Design the piece that hangs a vacuum gripper under a robot's tool face and houses the top of its pump. Datum: tool face, z downward; angles from the tool face's pin, anticlockwise seen from below.

- Tool face to ISO 9409-1-80-6-M8: recess 50 mm H7, 6 mm deep; six M8 threads on an 80 mm circle from 30°; an 8 mm pin at 0°.
- The gripper's top face lies at z = 63. It has a recess 128 mm wide and 4 mm deep, with six M4 threads on a 117 mm circle from 0°.
- The pump, 90 mm across, rises from the gripper to z = 18.
- Three plugs, 10 mm thick, enter the pump sideways at z = 43, at 180°, 250° and 290°, after assembly.
- The pump blows out up to 400 l/min here.
- Peak moment 130 N·m; mass counts as payload.
- 150 a year.

Everything except the holes is round, so I turn the neck from 6061-T6 bar and drill it. It is a cup, open downward, with a 38 mm bore in its floor.

A 49.96 mm pilot, 5 mm high, centres it in the tool face's recess without touching the bottom. The 9 mm floor takes six M8 screws, whose heads end at z = 17, 1 mm above the pump. The pin passes an 8.2 mm hole and only sets the angle.

The side wall is 104 mm outside and 96 mm inside, which leaves 3 mm round the pump. A flange 127.8 mm wide and 4 mm thick fills the gripper's recess and carries the M4 screws, reached from outside the wall.

Three 16 mm windows let the plugs in. The air leaves round them: 3 × 122 mm² at 400 l/min means 18 m/s.

The plain 4 mm wall sees 130 N·m / 30 cm³ = 4 MPa, so the windows cost it nothing that matters.

CAD program (build123d, mm):

```python
"""Gripper neck."""

import math
from dataclasses import dataclass
from types import SimpleNamespace as Sizes
from build123d import *

PITCH = {2: 0.4, 3: 0.5, 4: 0.7, 5: 0.8, 6: 1, 8: 1.25, 10: 1, 12: 1.75, 16: 1.5, 18: 1, 40: 1.5}
CLEAR = {2: 2.4, 3: 3.4, 4: 4.5, 5: 5.5, 6: 6.6, 8: 9, 12: 13.5}
FIT = 0.04
REGISTER = 3
FLANGE_DROP = 137
SEAM = 1  # running gap between two links
COUPLING_L = Sizes(name="Large", r=93, bore=162, depth=18, band=16, screw=6, length=20, count=12, rim=12)
COUPLING_M = Sizes(name="Medium", r=77, bore=134, depth=15, band=14, screw=5, length=16, count=12, rim=9)
COUPLING_S = Sizes(name="Small", r=52, bore=88, depth=12, band=11.5, screw=4, length=12, count=8, rim=8)
TRUNK = Sizes(name="Trunk", d=4.5, pitch=14, z=5.2, socket=20, plug=21)  # 6 mm2 as far as the elbow; its ring lugs, 10 wide, pass each bore singly to screw terminals
BRANCH = Sizes(name="Branch", d=2.4, pitch=5, z=2.7, socket=16, plug=4.4)  # 1.3 mm2 and XT30, behind the elbow's fuse
CLIPS = {38: Sizes(t=1.75, groove=36, width=1.85, edge=3, back=4.2, lug=5.8, hole=2.5, gap=5.4),
         28: Sizes(t=1.5, groove=26.6, width=1.6, edge=2.1, back=3.2, lug=4.7, hole=2, gap=4.2),
         23: Sizes(t=1.2, groove=22, width=1.3, edge=1.5, back=2.9, lug=4.3, hole=2, gap=3.7)}
WASHERS = {12: Sizes(bore=13, d=20, t=2), 8: Sizes(bore=8.4, d=15, t=1.6)}
LARGE = Sizes(
    name="Large", coupling=COUPLING_L, belly=95.5, top_r=84, top=240, port_z=99, port_x=121, blend=5,
    seam_z=165, seam_angle=24, cap_edge=9, dish=112,
    wall=6, cap_wall=3, mouth=180, seat=24, collar=14, mount_pcd=168, mount_screw=(6, 20), mount_count=12,
    seal_d=160, seal_w=7, web=9, roller0=8, roller1=32, roller_flange=10, roller_pitch=108,
    gear=45, ratio=160, gear_d=155, gear_w=19, gear_pcd=140, gear_screw=(8, 75), teeth_d=114.3, cup=50, register=126,
    boss_d=72, boss_t=7, boss_bore=32, boss_pcd=54, boss_screw=(12, 65), boss_sunk=0, clamp_t=15, tube_d=28.575, tube_bore=22, tube_seal=50.8, shaft0=63,
    flange_t=6, nose=3, journal=40, bearing_d=52, shaft_bore=30, tail=(25, 37, 7),
    motor_d=115, stack0=99, stack=50, coil=6.5, gap_d=87, rotor_bore=72, casing_d=123, back_t=10, lead_r=52, lead_d=7.5,
    brake_d=96, brake_t=22, brake_flange=4, post=4, post_pcd=110, cover_h=30, cover_screw=(4, 45), top_post=20, ring_d=51, ring_t=4, plate_t=4,
    mount_dowel=(6, 16), cover_dowel=(4, 16), pad=(60, 24, 43),
    board_d=132, board_t=2, board_flat=58, board_hole=28, tube_lead=TRUNK, port_lead=TRUNK, phase_d=3.6, phase_pitch=9)
MEDIUM = Sizes(
    name="Medium", coupling=COUPLING_M, belly=79, top_r=70, top=201, port_z=87, port_x=106, blend=8,
    seam_z=149, seam_angle=21, cap_edge=9, dish=92,
    wall=5.5, cap_wall=3, mouth=140, seat=20, collar=12, mount_pcd=128, mount_screw=(5, 16), mount_count=12,
    seal_d=125, seal_w=6, web=8, roller0=7, roller1=27, roller_flange=7.5, roller_pitch=78,
    gear=32, ratio=160, gear_d=110, gear_w=14, gear_pcd=100, gear_screw=(5, 55), teeth_d=81.3, cup=38, register=90,
    boss_d=52, boss_t=5, boss_bore=26, boss_pcd=40, boss_screw=(8, 50), boss_sunk=0, clamp_t=9, tube_d=19.05, tube_bore=14, tube_seal=38.1, shaft0=50,
    flange_t=5, nose=3, journal=30, bearing_d=42, shaft_bore=21, tail=(17, 26, 5),
    motor_d=85, stack0=80, stack=26, coil=5.5, gap_d=63, rotor_bore=51, casing_d=90.5, back_t=10, lead_r=38.2, lead_d=5.5,
    brake_d=70, brake_t=22, brake_flange=4, post=4, post_pcd=80, cover_h=30, cover_screw=(4, 45), top_post=20, ring_d=41, ring_t=4, plate_t=4,
    mount_dowel=(5, 14), cover_dowel=(4, 16), pad=(38, 16.5, 30.5),
    board_d=116, board_t=1.6, board_flat=52, board_hole=20, tube_lead=BRANCH, port_lead=TRUNK, phase_d=2.6, phase_pitch=7)
SMALL = Sizes(
    name="Small", coupling=COUPLING_S, belly=53.5, top_r=46.5, top=138, port_z=58, port_x=70, blend=4,
    seam_z=98, seam_angle=24, cap_edge=6, dish=44,
    wall=4.5, cap_wall=2, mouth=98, seat=13, collar=8, mount_pcd=92, mount_screw=(3, 12), mount_count=8,
    seal_d=85, seal_w=4, web=5, roller0=4.5, roller1=18.5, roller_flange=5, roller_pitch=58,
    gear=25, ratio=100, gear_d=85, gear_w=10, gear_pcd=75, gear_screw=(4, 45), teeth_d=63.5, cup=32, register=68,
    boss_d=40, boss_t=3.5, boss_bore=20, boss_pcd=30, boss_screw=(6, 30), boss_sunk=3.5, clamp_t=7, tube_d=15.875, tube_bore=12.5, tube_seal=34.925, shaft0=37.5,
    flange_t=3, nose=2, journal=25, bearing_d=37, shaft_bore=17.5, tail=(15, 24, 5),
    motor_d=60, stack0=62.5, stack=16, coil=4.5, gap_d=43, rotor_bore=33, casing_d=66, back_t=9, lead_r=26.8, lead_d=3,
    brake_d=50, brake_t=12, brake_flange=2, post=3, post_pcd=59, cover_h=18, cover_screw=(3, 30), top_post=8, ring_d=29, ring_t=3, plate_t=3,
    mount_dowel=(3, 10), cover_dowel=(3, 10), pad=(26, 15, 22),
    board_d=84, board_t=1.6, board_flat=33, board_hole=18, tube_lead=BRANCH, port_lead=BRANCH, phase_d=1.5, phase_pitch=3.5)
BOARD_GAP = 6
READER = (9, 15)
for s in (LARGE, MEDIUM, SMALL):
    s.gear1 = s.roller1 + s.cup  # back face of the circular spline
    s.gear0 = s.gear1 - s.gear_w
    s.bearing0 = s.gear1 + s.nose
    s.nose0 = s.gear1 - REGISTER
    s.cam0, s.cam1 = s.gear0 - 2, s.nose0 - 1
    s.casing0 = s.gear1 + s.flange_t
    s.stack1 = s.stack0 + s.stack
    s.back0 = s.stack1 + s.coil + 1
    s.back1 = s.back0 + s.back_t
    s.ring0 = s.back1 + s.brake_t + 0.5
    s.cover0 = s.back1 + s.brake_flange
    s.plate0 = s.cover0 + s.cover_h
    s.ring1 = s.plate0 - 0.5 - s.ring_t
    s.board0 = s.plate0 + s.plate_t + BOARD_GAP
    s.cap0 = s.board0 + s.board_t + s.top_post
    s.tube1 = s.plate0 + s.tail[2] + 1.5
    s.hub, s.ring_seat = s.journal - 2, s.journal - 5
    s.clip, s.washer = CLIPS[s.hub], WASHERS.get(s.boss_screw[0])
    s.groove0, s.groove1 = s.shaft0 + s.clip.edge, s.shaft0 + s.clip.edge + s.clip.width
    s.skirt_r, s.tie_z = s.casing_d / 2 + 2, s.cover0 + 2  # the harness is tied to the encoder plate's skirt
    s.reader_r = s.ring_d / 2 + 0.3 + READER[0] / 2
    s.tube_socket, s.port_socket = s.board_d / 2 - s.tube_lead.socket - 3, s.board_flat - s.port_lead.plug  # mouths of the two power sockets
    s.tube_bus, s.port_bus = s.board_hole / 2 + 14, (s.board_flat - 7, s.port_lead.pitch + 7)  # and of the two bus sockets
    s.strap_r = s.board_hole / 2 + 3
DOWEL = 8
TOOL = Sizes(length=FLANGE_DROP - SMALL.port_z - SEAM, light_z=59, light_w=5, room=50, hole=42,
             socket_r=50.5, socket_z=34, socket_angle=290,
             d=100, nose=12, pcd=80, bolts=6, recess=50, recess_depth=6)  # ISO 9409-1-80-6-M8
NECK_D, NECK_H, NECK_TOP, NECK_WALL, NECK_FLANGE, NECK_FLANGE_T, NECK_PCD = 104, 63, 9, 4, 128, 4, 117
PUMP_D = 90
PLUG_ANGLES, PLUG_Z, NECK_WINDOW = {"switch": 180, "valve": 250, "tool": TOOL.socket_angle}, -20, 16  # the pump's three sockets
FLIP = Rot(180, 0, 0)


@dataclass
class Holes:
    """Like holes, each with its z axis out of the work. thread: the tapped length. kind: through, blind, counterbore or reamed."""
    places: list
    d: float
    depth: float
    thread: float = 0
    kind: str = "through"
    countersink: float = 0


def hole_shape(holes):
    """One hole, from its mouth down: countersink, thread, core hole and the drill's point."""
    r, sink = holes.d / 2, holes.countersink / 2
    core = round(holes.d - PITCH[holes.d], 1) / 2 if 0 < holes.thread < holes.depth else r
    mouth = [(0, 0.1), (sink + 0.1, 0.1), (r, r - sink)] if sink else [(0, 0), (r, 0)]
    run_out = [(r, -holes.thread), (core, -holes.thread)] if core < r else []
    return turned([*mouth, *run_out, (core, -holes.depth), (0, -holes.depth - 0.36 * core * (holes.kind == "blind"))])


def drill(*patterns):
    for holes in patterns:
        shape = hole_shape(holes)
        with Locations(*holes.places):
            add(shape, mode=Mode.SUBTRACT)


def polar(r, angle, z=0):
    return Rot(0, 0, angle) * Pos(r, 0, z)


def circle_of(pcd, count, z, start=0, turn=Rot()):
    return [polar(pcd / 2, start + 360 * i / count, z) * turn for i in range(count)]


def chamfered(points):
    """A closed outline from corners (a, b) or (a, b, chamfer)."""
    out = []
    for before, here, after in zip(points[-1:] + points[:-1], points, points[1:] + points[:1]):
        for other in (before, after) if len(here) == 3 else (here,):
            share = here[2] / math.dist(here[:2], other[:2]) if len(here) == 3 else 0
            out.append((here[0] + (other[0] - here[0]) * share, here[1] + (other[1] - here[1]) * share))
    return out


def outline(points, plane=Plane.XZ):
    """A sketch from its corners; on the XZ plane it is the half section of a turned piece."""
    with BuildSketch(plane) as sketch:
        with BuildLine():
            Polyline(*chamfered(list(points)), close=True)
        make_face()
    return sketch.sketch


def turned(profile, *patterns):
    with BuildPart() as piece:
        revolve(outline(profile), Axis.Z)
        drill(*patterns)
    return piece.part


def neck_profile():
    r, pilot, end = NECK_D / 2, (TOOL.recess - FIT) / 2, NECK_H + NECK_FLANGE_T
    return [(TOOL.hole / 2 - 2, -5, 0.5), (pilot, -5, 0.5), (pilot, 0), (r, 0, 0.5), (r, NECK_H), (NECK_FLANGE / 2 - 0.1, NECK_H, 0.3), (NECK_FLANGE / 2 - 0.1, end, 0.5),
            (r - NECK_WALL, end, 0.5), (r - NECK_WALL, NECK_TOP), (TOOL.hole / 2 - 2, NECK_TOP, 0.5)]


def neck_screws(z):
    return circle_of(NECK_PCD, 6, z, 0, FLIP)


def pump_sockets(r=PUMP_D / 2):
    return [polar(r, angle, PLUG_Z) * Rot(0, 90, 0) for angle in PLUG_ANGLES.values()]


def neck_windows():
    """The plugs go through them into the pump once the gripper is bolted on, and the pump's air leaves round the plugs"""
    return Holes([Pos(0, 0, NECK_H) * place for place in pump_sockets(NECK_D / 2)], NECK_WINDOW, NECK_WALL + 1)


def neck_holes():
    return [Holes(circle_of(TOOL.pcd, TOOL.bolts, 0, 30, FLIP), CLEAR[8], NECK_TOP), Holes([polar(TOOL.pcd / 2, 0) * FLIP], DOWEL + 0.2, NECK_TOP),
            Holes(neck_screws(NECK_H), CLEAR[4], NECK_FLANGE_T), neck_windows()]


result = turned(neck_profile(), *neck_holes())
```
